The stay that holds a cabinet door open in the wind pivots on a post inside the cabinet. Your part is that post. It is welded upright on a steel pad, whose top is the datum.

The stay is a flat link, 3.4 mm thick, with an 8.3 mm eye. Its underside runs 12 mm above the pad. It turns as the door moves, and at full swing its far end must be free to tip down by about half a degree. A DIN 6799 clip, size 6 and 0.7 mm thick, keeps it on; the fitter pushes the clip on by hand.

A gust puts up to 650 N into the stay, along its length. The cabinet stands outdoors with its door open at such times, and the eye would rub off any paint. We make 4,000 a year.

The eye rubs on bare metal in wet air, so the post is stainless steel, turned from 14 mm bar.

The foot keeps the bar's diameter and is 12 mm high, which sets the stay's level. It ends in a shoulder 3 mm wide that carries the link. Above it stands an 8 mm journal with 0.3 mm of play in the eye. The clip's groove begins 0.5 mm above the link. These two clearances let the stay tip at full swing.

The load acts 13.7 mm above the weld: 650 × 13.7 / 269 mm³ = 33 MPa. A plain 8 mm post would see about 177 MPa there and have no shoulder.

The journal is 10 mm high, and its last 2.5 mm taper to 5 mm, so the eye drops on easily.

The model, in CadQuery:

```python
"""Stay post, upright along z. Its shoulder, which carries the link, is on z = 0; the pad's top is at z = -12."""

import cadquery as cq

T3 = 3.42
JOURNAL_D = 8
JOURNAL_L = 10
TIP_D = 5
TIP_L = 2.5
GROOVE_D = 6
GROOVE_W = 0.8
CLIP_PLAY = 0.5
POST_D = 14
POST_FOOT = 12
POST_GROOVE = T3 + CLIP_PLAY

result = (
    cq.Workplane("XZ")
    .polyline(
        [
            (0, -POST_FOOT),
            (POST_D / 2, -POST_FOOT),
            (POST_D / 2, 0),
            (JOURNAL_D / 2, 0),
            (JOURNAL_D / 2, POST_GROOVE),
            (GROOVE_D / 2, POST_GROOVE),
            (GROOVE_D / 2, POST_GROOVE + GROOVE_W),
            (JOURNAL_D / 2, POST_GROOVE + GROOVE_W),
            (JOURNAL_D / 2, JOURNAL_L - TIP_L),
            (TIP_D / 2, JOURNAL_L),
            (0, JOURNAL_L),
        ]
    )
    .close()
    .revolve(360, (0, 0, 0), (0, 1, 0))
)
```
